- Patient's side of a magnetic stimulation coil, held on the head; 50 a year.
- Datum: joint plane with the hood, midway between the windings; z toward the head, x along the handle.
- Hood's outline: circles R56 at y = ±47, blended by R90; half a handle, 56 wide, 25 high, ending at x = 148. Its locating lip enters the cup 4 deep, 3.25 inside the outline.
- Five M5 x 16 screws come from the hood, 6 mm of each in it, at (-39, 0), (62, ±20), (118, ±20).
- Holds two windings 90 across and 11 thick, up to z = 26.5, then heat sensors 0.5 mm thick and a 1 mm insulating sheet up to z = 28. Resin is poured in, to z = 9.
- Leads and water tubes come from a hose cuff in the handle's end: neck 33 across, groove 3 wide.
- No opening toward the patient; the handle must not touch the head.

Fifty a year of a closed cup with bosses and half a handle suits printing in nylon powder. PA12 is tough, and being no metal it takes no heat from the pulses.

The face is one unbroken floor, 2 mm thick, because every millimetre there weakens the field. The insulating sheet holds off the voltage, so the floor needn't. Walls are 3 mm, and the face's edge is rounded to 4 mm for the scalp.

The handle's trough is 25 mm high outside and ends 5 mm behind the face, clear of the head. Between trough and cup I leave the cup's wall standing up to z = 7. That is 2 mm above the resin's level when the case lies on its face, so it dams the resin while leads and tubes pass over it.

Five 14 mm bosses take heat-set inserts in 6 mm holes, 12 deep. The end wall is 3 mm, to fill the cuff's groove, with half of its 33 mm hole.

The model, in build123d:

```python
"""Coil case. The joint plane with the hood lies at z = 96 here, so z is 96 more than in the brief."""

from functools import cache
from build123d import *

COIL_R = 56
COIL_Y = 47
COIL_WAIST = 90
COIL_SPLIT = 96
COIL_FACE = 126
COIL_WALL = 3
COIL_FLOOR = 2
BARRIER_T = 1
HEAT_SENSOR = (4, 36, 0.5)
WINDING_H = 11
WINDING_Z = COIL_FACE - COIL_FLOOR - BARRIER_T - HEAT_SENSOR[2] - WINDING_H
COOLING_D = 4
COOLING_Z = WINDING_Z - 1 - COOLING_D / 2  # glass cloth keeps 1 of resin between copper and tube
RESIN_Z = COOLING_Z - COOLING_D / 2 - 1.5
DAM_Z = RESIN_Z - 2
HANDLE_L = 148
HANDLE_W = 56
HANDLE_H = 50
HANDLE_ROUND = 6
HOOD_SCREWS = [(-39, 0), *[(x, y) for x in (62, 118) for y in (-20, 20)]]
HOOD_BOSS = 14
CUFF_NECK = 33
DOWN = (Align.CENTER, Align.CENTER, Align.MAX)
CUT, FLIP = Mode.SUBTRACT, Rot(180, 0, 0)
CUFF = Pos(HANDLE_L, 0, COIL_SPLIT) * Rot(0, 90, 0)  # its z points out of the handle's end, its x away from the head


def bore(d, depth):
    """A hole down from each current place."""
    Cylinder(d / 2, depth, align=DOWN, mode=CUT)


COIL_EYES = [(0, -COIL_Y), (0, COIL_Y)]


def coil_plan(inset=0, z=0):
    with BuildSketch(Plane.XY.offset(z)) as eight:
        with Locations(*COIL_EYES):
            Circle(COIL_R - inset)
        fillet([v for v in eight.vertices() if abs(v.Y) < 1], COIL_WAIST + inset)
    return eight.sketch


@cache
def coil_handle(wall=0):
    """Hood and case each have one half of it."""
    with BuildPart() as handle:
        with Locations((0, 0, COIL_SPLIT)):
            Box(HANDLE_L - wall, HANDLE_W - 2 * wall, HANDLE_H - 2 * wall, align=(Align.MIN, Align.CENTER, Align.CENTER))
        fillet([edge for edge in handle.edges() if edge.center().X > 1], HANDLE_ROUND - wall)
    return handle.part


@cache
def make_coil_case():
    """A cup without any opening toward the patient, and the handle's trough. Between them the cup's wall stays as a dam for the resin."""
    floor = COIL_FACE - COIL_FLOOR
    with BuildPart() as case:
        extrude(coil_plan(0, COIL_SPLIT), COIL_FACE - COIL_SPLIT)
        fillet(case.edges().group_by(Axis.Z)[-1], 4)
        add(coil_handle())
        split(bisect_by=Plane.XY.offset(COIL_SPLIT), keep=Keep.TOP)
        with BuildPart(mode=CUT):
            add(coil_handle(COIL_WALL))
            extrude(coil_plan(0, DAM_Z), floor - DAM_Z, mode=CUT)
            extrude(coil_plan(COIL_WALL, COIL_SPLIT), floor - COIL_SPLIT)
            with Locations(*[(x, y, floor) for x, y in HOOD_SCREWS]):
                bore(HOOD_BOSS, floor)
        with Locations(*[Pos(x, y, COIL_SPLIT) * FLIP for x, y in HOOD_SCREWS]):
            bore(6, 12)  # for heat-set inserts
        with Locations(CUFF):
            bore(CUFF_NECK, COIL_WALL)
    return case.part


result = make_coil_case()
```
